- Joins a robot's upper arm to its forearm. J3 runs crosswise and J4 lengthwise; they cross at the datum. x is positive to the rear, y toward the J3 drive.
- It turns in a fork 137 mm wide.
- J3 drive side: a 90 mm reducer ring, with twelve M3 screws on an 84 mm circle, seats at y = 41. Other side: a 40 × 52 × 7 mm bearing from y = -66.5 to -59.5.
- J4: an 80 mm reducer ring, with twelve M3 screws on a 74 mm circle, seats at x = -46.
- J4's hollow input shaft runs at 4,700 rpm in two 25 × 37 × 7 mm bearings, at x = -46 to -39 and 28 to 35. Its pulley is behind them.
- The J4 motor, 40 mm square and 70 mm long, lies 45.5 mm below J4, with its shaft to the rear.
- The harness, of cables and air tubes, comes in along J3 through the 40 mm bearing, turns to the rear, and doubles back to the forearm in an 18 mm sleeve through J4's hollow shaft.
- Loads: 69 N m about J3; 32 N m bending at J4.
- 1,500 pieces a year.

Two crossing drives and a motor have to share one housing, so this is a hollow A356 casting, poured in a metal mould round a sand core.

A crosswise barrel, 133 mm wide, carries J3 and leaves 2 mm to the fork on each side. Across the inside stands a bulkhead, faced at x = 38. It holds the rear shaft bearing and the motor's plate, and it parts the motor's room from the belt's. Both shaft bearings are bored from the front in one set-up, because at 4,700 rpm they must be in line.

The rear is open at x = 54, so that pulley, belt and wiring can be reached; a cover closes it. An opening in the floor serves the motor's room. The side walls are about 5 mm thick. Two M8 threads near the front of the harness side take the bolts that act as J3's end stops.

The part in build123d (millimetres):

```python
"""Elbow."""

import math
from functools import cache
from types import SimpleNamespace as Sizes
from typing import NamedTuple
from build123d import *

def polar(radius, angle, centre=(0, 0)):
    return centre[0] + radius * math.cos(math.radians(angle)), centre[1] + radius * math.sin(math.radians(angle))


def bolt_circle(pcd, count, start=0, centre=(0, 0)):
    return [polar(pcd / 2, start + 360 * k / count, centre) for k in range(count)]


def swung(spots, angle, centre):
    """Spots or nodes, turned by angle and moved to centre."""
    return [(*polar(math.hypot(a, b), angle + math.degrees(math.atan2(b, a)), centre), *rest) for a, b, *rest in spots]


def mirrored(half, axis=0):
    """The half, then its mirror image in the first (0) or second (1) coordinate."""
    return [*half, *((a if axis else -a, -b if axis else b, *rest) for a, b, *rest in half[::-1])]


def rounded(corners, radius=0):
    """Nodes (centre, radius; negative where hollow) of a counter-clockwise polygon with filleted corners."""
    nodes = []
    for before, corner, after in zip([corners[-1], *corners], corners, [*corners[1:], corners[0]]):
        r, here = corner[2] if len(corner) > 2 else radius, Vector(corner[:2])
        back, on = (Vector(before[:2]) - here).normalized(), (Vector(after[:2]) - here).normalized()
        centre = here + (back + on) * (r / abs(on.cross(back).Z))
        if not nodes or math.dist(nodes[-1][:2], (centre.X, centre.Y)) > 1e-6:
            nodes.append((centre.X, centre.Y, math.copysign(r, on.cross(back).Z)))
    return nodes


def oblong(a0, a1, b0, b1, radius=0):
    return rounded([(a0, b0), (a1, b0), (a1, b1), (a0, b1)], radius)


class Holes(NamedTuple):
    """Round features in a face that looks along way. Kinds: drill, sink (countersunk), tap (blind), nut (tapped through),
    ream (blind), socket (reamed to its floor), recess (flat floor), plunge (a scallop), bore, seat (bored, with lead-in), spigot (milled round the outside),
    groove (for a snap ring), lead-in and flare (a chamfer or a radius of that depth, on a bore that is cut from its other end or before)."""
    name: str
    kind: str
    way: str
    level: float
    spots: list
    d: float
    depth: float
    at: Location = None


class Pocket(NamedTuple):
    """A milled face or window: all within the nodes goes, from level up by height."""
    name: str
    way: str
    level: float
    nodes: list
    height: float
    at: Location = None


CENTRE = [(0, 0)]
DRAFT, MOULD_DRAFT = math.tan(math.radians(1.1)), math.tan(math.radians(2))
STOCK = 1.5  # on cast faces that are machined
CAST_FILLET = 1.6
LEAD_IN = 0.4  # chamfer of seats, spigots and shaft ends
SPIGOT_ROOM = 6
TIGHT = 0.01
MARK = Sizes(wide=3.2, deep=0.8)  # two such grooves line up at each joint's zero
PITCH = {2.5: 0.45, 3: 0.5, 4: 0.7, 5: 0.8, 6: 1, 8: 1.25, 10: 1.5, 16: 2, 20: 2.5}
CLEAR = {2.5: 2.9, 3: 3.4, 4: 4.5, 5: 5.5, 6: 6.6, 8: 9, 10: 11}
SUNK_HEAD = 2.24  # ISO 10642, times the thread
BEARING = {"684": (4, 9, 4), "686": (6, 13, 5), "6800": (10, 19, 5), "6805": (25, 37, 7), "6807": (35, 47, 7), "6808": (40, 52, 7),
           "6810": (50, 65, 7), "6901": (12, 24, 6), "6902": (15, 28, 7)}
SMALL_DOWEL = (3, 8)
SNAP_RING = {12: Sizes(series="SW", groove=11.5, thick=1, wide=1.3), 15: Sizes(series="SW", groove=14.4, thick=1.2, wide=1.75), 24: Sizes(series="SB", groove=25, thick=1, wide=1.75),
             28: Sizes(series="SB", groove=29, thick=1.2, wide=1.75), 37: Sizes(series="SB", groove=38.2, thick=1.5, wide=2.3)}
RING_PLAY, GROOVE_PLAY = 0.02, 0.1
CUP_PLUG = Sizes(bore=14, over=0.1, high=4, wall=0.75)  # DIN 443, shuts a datum bore
HAT = {25: Sizes(od=110, pcd=102, start=15, ring=22, spline=85, spline_pcd=77, count=16, screw=4, flex=62, width=35, cord=1.5, rings=(88, 65), bore=14, hub=(30, 12), grub=5),
       20: Sizes(od=90, pcd=84, start=0, ring=19, spline=70, spline_pcd=62, count=16, screw=3, flex=50, width=28.5, cord=1.5, rings=(73, 53), bore=12, hub=(28, 8), grub=4),
       17: Sizes(od=80, pcd=74, start=15, ring=11, spline=60, spline_pcd=54, count=8, screw=3, flex=43, width=19.5, cord=1, rings=(64, 46), bore=25, hub=(34, 2), grub=3)}
WAVE_WASHER = (15, 18.6, 2)
TAIL_SEAT = BEARING["6800"][2] + WAVE_WASHER[2]
BELT = {"J1": Sizes(small="30", large="48", span=89.6, width=9), "J2": Sizes(small="30", large="48", span=115.2, width=9),
        "J3": Sizes(small="25", large="35", span=160.4, width=9), "J4": Sizes(small="30 narrow", large="39", span=45.5, width=6),
        "J5": Sizes(small="20", large="26", span=96, width=6), "J6": Sizes(small="20", large="20 plain", span=139.5, width=6)}
SMALL_PLATE = Sizes(thick=3, slots=[(0, 27), (0, -27)], nodes=mirrored([(1.5, -27, 5.5), (15.5, -17, 5.5), (15.5, 17, 5.5), (1.5, 27, 5.5)]))
TIE_CLAMP = Sizes(window=[(0, 0, 8)], thick=2.5, screw=(27, 0))  # either side of J4
BOARD = {"gyro": Sizes(size=(30, 22), holes=[(-11, 6), (11, 6)]), "control": Sizes(size=(44, 24), holes=[(-18, 0), (18, 0)]),
         "battery": Sizes(size=(66, 30), holes=[(-27, -10), (27, -10)])}


def ring_bolts(size, centre=(0, 0)):
    return bolt_circle(HAT[size].pcd, 12, HAT[size].start, centre)


def origin_mark(way, surface, ends, stock=0.5):
    return Pocket("origin mark", way, surface + MARK.deep * (1 if way[0] == "-" else -1), [(*end, MARK.wide / 2) for end in ends], MARK.deep + stock)


def press_seat(kind):
    return BEARING[kind][1] - TIGHT, BEARING[kind][2]


def ring_groove_span(seat, face, side):
    """Both walls of a snap ring's groove, rising; the ring lies on that side of a bearing's face."""
    far = face + side * (SNAP_RING[seat].thick + RING_PLAY)
    return sorted((far, far - side * (SNAP_RING[seat].thick + GROOVE_PLAY)))


def bore_groove(seat, way, centre, face, side):
    low, high = ring_groove_span(seat, face, side)
    return Holes("snap ring groove", "groove", way, low if way[0] == "-" else high, [centre], SNAP_RING[seat].groove, high - low)


def tail_seat(level):
    """The seat of an input shaft's inner bearing and its wave washer. The bore in its floor is cut with the reducer's seat, and gives the support bearing's set-up its axis."""
    return [Holes("tail bearing seat", "seat", "+Y", level, CENTRE, BEARING["6800"][1], TAIL_SEAT), Holes("datum bore", "bore", "+Y", level - TAIL_SEAT, CENTRE, CUP_PLUG.bore, 5.5)]


FORK_HALF = 68.5
J3_SEAT = FORK_HALF + 1 - HAT[20].width
J3_STOPS, J3_RANGE_STOPS = [(-52, 24), (-53, -21)], [(-41, 40), (-43, -37)]
ELBOW_FRONT = -62
ELBOW_BACK = 54
ELBOW_TOP, ELBOW_LOW, ELBOW_HALF, ELBOW_BEVEL = 60, -73, 58, 2.5
BARREL_HALF, BARREL_R = 66.5, 49
J4_SEAT, BULKHEAD = -46, (28, 38)
J4_BEARING = Sizes(span=(28, 35), boss=(46, 24))  # the rear one is fixed between two snap rings, in a boss of the bulkhead; the front one floats
ELBOW_SIDE = [(43, -50, 4), (55, -40, 8), (ELBOW_HALF, -21, 30), (ELBOW_HALF, 22, 30), (54, 46, 9), (41, 49, 6)]
ELBOW_ROOM = rounded(mirrored([(28, -68), (37, -58), (37, -45), (50, -35), (53, -20), (53, 28), (41, 35), (36, 45), (20, 55)]), 3)
HEAD_SCREWS = mirrored([(36, -68), (47, 40)])
BELLY = Sizes(nodes=oblong(-27, 46, -36, 36, 7), thick=2.5, screws=mirrored([(-20, 29), (20, 29)], 1))
LAMP_AT, ELBOW_GYRO, CONTROL_AT, ELBOW_EARTH = (38, 19), (0, 34), (38, 0), (-31, 24)
BULKHEAD_WINDOW, ELBOW_LANE = oblong(-48, -25, -15, 15, 8), (-36, 0)
J4_MOTOR = (0, -BELT["J4"].span)
ELBOW_THREADS, ROOF_BOSS = mirrored([(0, 12.5), (25, 12.5)], 1), ELBOW_TOP - 10
STEADY = Sizes(thick=4, play=0.1, screws=[(36, -7), (36, 7)], dowels=[(47, -9), (47, 9)])  # centres the cable sleeve's free end
ELBOW_CUTS = [
    Pocket("drive side", "+Y", BARREL_HALF, [(0, 0, 80)], STOCK),
    Holes("reducer seat", "seat", "+Y", BARREL_HALF, CENTRE, HAT[20].od, BARREL_HALF - J3_SEAT),
    *tail_seat(J3_SEAT),
    Holes("room for the drill's collet", "plunge", "+Y", BARREL_HALF, ring_bolts(20), 12, 6),
    Holes("reducer bolts", "tap", "+Y", J3_SEAT, ring_bolts(20), 3, 7),
    Pocket("harness side", "-Y", -BARREL_HALF, [(0, 0, 80)], STOCK),
    Holes("support bearing seat", "seat", "-Y", -BARREL_HALF, CENTRE, *press_seat("6808")),
    Holes("stop bolt seats", "recess", "-Y", -ELBOW_HALF - 1, J3_STOPS, 15, 1),
    Holes("stop bolts", "tap", "-Y", -ELBOW_HALF, J3_STOPS, 8, 12),
    Holes("range stop threads", "tap", "-Y", -ELBOW_HALF - 1, J3_RANGE_STOPS, 8, 10),
    Pocket("front face", "-X", ELBOW_FRONT, oblong(-90, 90, -85, 85, 30), 4),
    Holes("J4 reducer seat", "seat", "-X", ELBOW_FRONT, CENTRE, HAT[17].od, J4_SEAT - ELBOW_FRONT),
    Holes("front bearing bore", "seat", "-X", J4_SEAT, CENTRE, BEARING["6805"][1], 12),
    Holes("rear bearing bore, in line", "bore", "-X", J4_BEARING.boss[1], CENTRE, BEARING["6805"][1], BULKHEAD[1] + STOCK - J4_BEARING.boss[1]),
    Holes("J4 reducer bolts", "tap", "-X", J4_SEAT, ring_bolts(17), 3, 6),
    origin_mark("-X", ELBOW_FRONT, [(53, 0), (ELBOW_HALF, 0)]),
    Pocket("rear face", "+X", ELBOW_BACK, oblong(-90, 90, -110, 95, 30), 4),
    Pocket("bulkhead face", "+X", BULKHEAD[1], rounded(mirrored([(25, -67.5), (35, -56), (35, -36), (25, -24), (25, 46)]), 5), 1),
    Holes("rear bearing bore", "lead-in", "+X", BULKHEAD[1], CENTRE, BEARING["6805"][1], LEAD_IN),
    *(bore_groove(BEARING["6805"][1], "+X", (0, 0), face, side) for face, side in zip(J4_BEARING.span, (-1, 1))),
    Holes("motor plate bolts", "nut", "+X", BULKHEAD[1], swung(SMALL_PLATE.slots, 90, J4_MOTOR), 4, 12.5),
    Holes("gyro pillars", "nut", "+X", BULKHEAD[1], swung(BOARD["gyro"].holes, 0, ELBOW_GYRO), 3, 10),
    Holes("control board pillars and sleeve steady", "tap", "+X", ELBOW_BACK, swung(BOARD["control"].holes, 90, CONTROL_AT) + STEADY.screws, 3, 7),
    Holes("sleeve steady dowels", "ream", "+X", ELBOW_BACK, STEADY.dowels, SMALL_DOWEL[0], 4.5),
    Holes("earth stud", "nut", "+X", BULKHEAD[1] + 1, [ELBOW_EARTH], 4, 11),
    Holes("tie clamp pillar", "nut", "+X", BULKHEAD[1] + 1, swung([TIE_CLAMP.screw], -90, ELBOW_LANE), 3, 11),
    Holes("head cover screws", "tap", "+X", ELBOW_BACK, HEAD_SCREWS, 4, 9),
    Pocket("bottom cover face", "-Z", ELBOW_LOW, oblong(-70, 90, -75, 75, 30), 4),
    Holes("bottom cover screws", "tap", "-Z", ELBOW_LOW, BELLY.screws, 3, 7),
    Pocket("accessory pad", "+Z", ELBOW_TOP + 1, oblong(-16, 42, -30, 30, 9), 3),
    Holes("accessory threads", "tap", "+Z", ELBOW_TOP + 1, ELBOW_THREADS, 4, 7),
    origin_mark("+Z", 46.5, [(ELBOW_FRONT - 1, 0), (ELBOW_FRONT + 4, 0)], 3),
    Holes("lamp seat", "recess", "+Z", ELBOW_TOP + 1, [LAMP_AT], 15, 2),
    Holes("lamp thread", "nut", "+Z", ELBOW_TOP - 1, [LAMP_AT], 8, 9.3)]


def point(axis, level, a, b):
    return Vector({"X": (level, a, b), "Y": (a, level, b), "Z": (a, b, level)}[axis[-1]])


def heading(way):
    return point(way, -1 if way[0] == "-" else 1, 0, 0)


def outline(nodes, axis="Z", level=0, grow=0):
    """A sketch of arcs round the nodes, joined by their tangents."""
    if len(nodes) == 1:
        a, b, r = nodes[0]
        return Face(Wire.make_circle(r + grow, Plane(point(axis, level, a, b), z_dir=heading(axis))))
    normals = [math.degrees(math.atan2(q[1] - p[1], q[0] - p[0]) - math.acos((p[2] - q[2]) / math.dist(p[:2], q[:2]))) for p, q in zip(nodes, [*nodes[1:], nodes[0]])]
    arcs = []
    for (a, b, r), start, end in zip(nodes, [normals[-1], *normals], normals):
        sweep = (end - start) % 360 if r >= 0 else -((start - end) % 360)
        arcs.append([point(axis, level, *polar(r + grow, start + sweep * t, (a, b))) for t in (0, 0.5, 1)])
    edges = []
    for arc, following in zip(arcs, [*arcs[1:], arcs[0]]):
        if (arc[0] - arc[2]).length > 1e-6:
            edges.append(Edge.make_three_point_arc(*arc))
        edges.append(Edge.make_line(arc[2], following[0]))
    return Face(Wire(edges))


def prism(nodes, axis, start, end, grow=0):
    return Solid.extrude(outline(nodes, axis, start, grow), point(axis, end - start, 0, 0))


def lofted(nodes, axis, *sections):
    """A ruled loft through (level, growth) of one outline."""
    return Solid.make_loft([outline(nodes, axis, level, grow).outer_wire() for level, grow in sections], ruled=True)


def drawn(nodes, y0, y1, true_at, parting=0):
    """A cast body along y with draft from the parting; it has the nodes' size at y = true_at."""
    return lofted(nodes, "Y", *((y, (abs(true_at - parting) - abs(y - parting)) * DRAFT) for y in sorted({y0, y1, min(max(parting, min(y0, y1)), max(y0, y1))})))


def hollow(nodes, floor, mouth, grow=0):
    """A cast pocket along y that widens toward its mouth."""
    pocket = lofted(nodes, "Y", (floor, grow - abs(mouth - floor) * MOULD_DRAFT), (mouth, grow))
    return pocket.fillet(CAST_FILLET, pocket.edges().filter_by_position(Axis.Y, floor - 0.01, floor + 0.01))


def core_block(nodes, axis, start, end):
    """A body of sand with rounded ends."""
    block = prism(nodes, axis, start, end)
    return block.fillet(2.5, [edge for face in block.faces() if abs(face.normal_at().dot(heading(axis))) > 0.99 for edge in face.edges()])


def half_section(profile):
    """A sketch of (radius, z) corners, each with an optional fillet, to revolve about z."""
    area = sum(p[0] * q[1] - q[0] * p[1] for p, q in zip(profile, [*profile[1:], profile[0]]))
    corners = profile if area > 0 else profile[::-1]
    return outline(rounded(corners) if any(len(p) > 2 for p in corners) else [(*p, 0) for p in corners], "Y")


def turned(profile):
    return Solid.revolve(half_section(profile), 360, Axis.Z)


def rod(axis, spot, d, start, end):
    return prism([(*spot, d / 2)], axis, start, end)


def cut(*tools):
    add(list(tools), mode=Mode.SUBTRACT)


def trim(tool):
    add(tool, mode=Mode.INTERSECT)


def drill_point(d):
    return d / 2 / math.tan(math.radians(70))


def pilot_hole(holes):
    """Diameter and depth of the drilling under a blind thread or reamed hole."""
    return (holes.d - PITCH[holes.d], holes.depth + 2.5 * PITCH[holes.d]) if holes.kind == "tap" else (round(holes.d - 0.2, 1), holes.depth + 1)


def hole_profile(holes):
    r, deep = holes.d / 2, -holes.depth
    if holes.kind in ("tap", "ream"):
        d, depth = pilot_hole(holes)
        return [(0, 0), (r, 0), (r, deep), (d / 2, deep), (d / 2, -depth), (0, -depth - drill_point(d))]
    if holes.kind == "spigot":
        return [(r - LEAD_IN, 0), (r + SPIGOT_ROOM, 0), (r + SPIGOT_ROOM, deep), (r, deep), (r, -LEAD_IN)]
    if holes.kind == "lead-in":
        return [(0, 0), (r - deep, 0), (r, deep), (0, deep)]
    if holes.kind == "flare":
        return [(0, 1), (r - deep + 1, 1), (r - deep + 1, 0), (r, 0, holes.depth), (r, deep - 1), (0, deep - 1)]
    if holes.kind == "sink":
        head, r = holes.d * SUNK_HEAD / 2, CLEAR[holes.d] / 2
        return [(0, 0), (head, 0), (r, r - head), (r, deep), (0, deep)]
    mouth = [(r + LEAD_IN, 0), (r, -LEAD_IN)] if holes.kind == "seat" else [(r, 0)]
    return [(0, 0), *mouth, (r, deep), (0, deep)]


def machine(cuts):
    """Takes each milled face and pattern of holes from the piece being built."""
    for item in cuts:
        if isinstance(item, Pocket):
            tools = [Solid.extrude(outline(item.nodes, item.way, item.level), heading(item.way) * item.height)]
        else:
            tool = turned(hole_profile(item))
            tools = [Plane(point(item.way, item.level, *spot), z_dir=heading(item.way)).location * tool for spot in item.spots]
        cut(*(tool if item.at is None else item.at * tool for tool in tools))


@cache
def elbow_skin():
    front, back, low = ELBOW_FRONT - STOCK, ELBOW_BACK + STOCK, ELBOW_LOW - STOCK
    with BuildPart() as skin:
        extrude(outline(rounded(mirrored([(41.5, -82, 2), *ELBOW_SIDE, (15, 64, 2)])), "X", -70), 135, dir=(1, 0, 0))
        trim(drawn(rounded([(front, -47, 3), (-29, low, 3), (back, low, 1), (back, ELBOW_TOP, 1), (-33, ELBOW_TOP, 6), (front, 45, 3)]), -60, 60, 22))
        for side in (1, -1):
            split(bisect_by=Plane((ELBOW_FRONT, 34 * side, 34), z_dir=(-1, side, 1.1)), keep=Keep.BOTTOM)
            split(bisect_by=Plane((ELBOW_FRONT, (ELBOW_HALF - ELBOW_BEVEL) * side, 0), z_dir=(-1, side, 0)), keep=Keep.BOTTOM)
        add(drawn([(0, 0, BARREL_R)], -BARREL_HALF - STOCK, BARREL_HALF + STOCK, BARREL_HALF))
        add(drawn(oblong(-5.5, 30.5, 55, ELBOW_TOP + 2.5, 1), -18, 18, 18) & prism(oblong(-6, 31, -18.2, 18.2, 5), "Z", 50, 70))
        add([drawn([(*spot, 7)], -ELBOW_HALF - 1, 0, ELBOW_HALF) for spot in J3_STOPS + J3_RANGE_STOPS])
        cut(hollow([(0, 0, HAT[20].od / 2 - STOCK)], J3_SEAT + STOCK, BARREL_HALF + 2))
    return skin.part


@cache
def elbow_cores():
    """Motor room and belt room, either side of the bulkhead"""
    with BuildPart() as core:
        add(core_block(ELBOW_ROOM, "X", -35, 80))
        cut(prism(rounded([(-40, -75), (-18, -75), (-40, -58)]), "Y", -60, 60))
        cut(prism(oblong(-60, 60, -80, 70), "X", BULKHEAD[0], BULKHEAD[1] + 1))
        cut(rod("X", (0, 0), *J4_BEARING.boss, BULKHEAD[0]))
        cut(rod("Y", (0, 0), 2 * BARREL_R, J3_SEAT - 11, 70))
        cut(prism(oblong(31, 60, -23, 23, 4), "X", BULKHEAD[1], ELBOW_BACK + 4))
        cut(rod("Z", LAMP_AT, 15, ROOF_BOSS, ELBOW_TOP), *(rod("Z", spot, 9, ROOF_BOSS, ELBOW_TOP) for spot in ELBOW_THREADS))
        add(rod("X", (0, 0), 32, -50, 45))
        add(prism(oblong(LAMP_AT[1] - 5, LAMP_AT[1] + 8, ROOF_BOSS - 9, ROOF_BOSS, 1), "X", 20, 45))
        add(prism(BULKHEAD_WINDOW, "X", 20, 45))
        add(prism(swung(oblong(-21.5, 21.5, -22, 22.5, 4), 0, J4_MOTOR), "X", 20, 45))
        add(rod("X", (0, 0), HAT[17].od - 2 * STOCK, -88, J4_SEAT - STOCK))
        add(rod("Y", (0, 0), 46, -90, -45))
        add(prism(oblong(-16, 24, -23, 23, 6), "Z", -98, -60))
    return [core.part]


with BuildPart() as elbow:
    add(elbow_skin())
    cut(*elbow_cores())
    machine(ELBOW_CUTS)

result = elbow.part
```
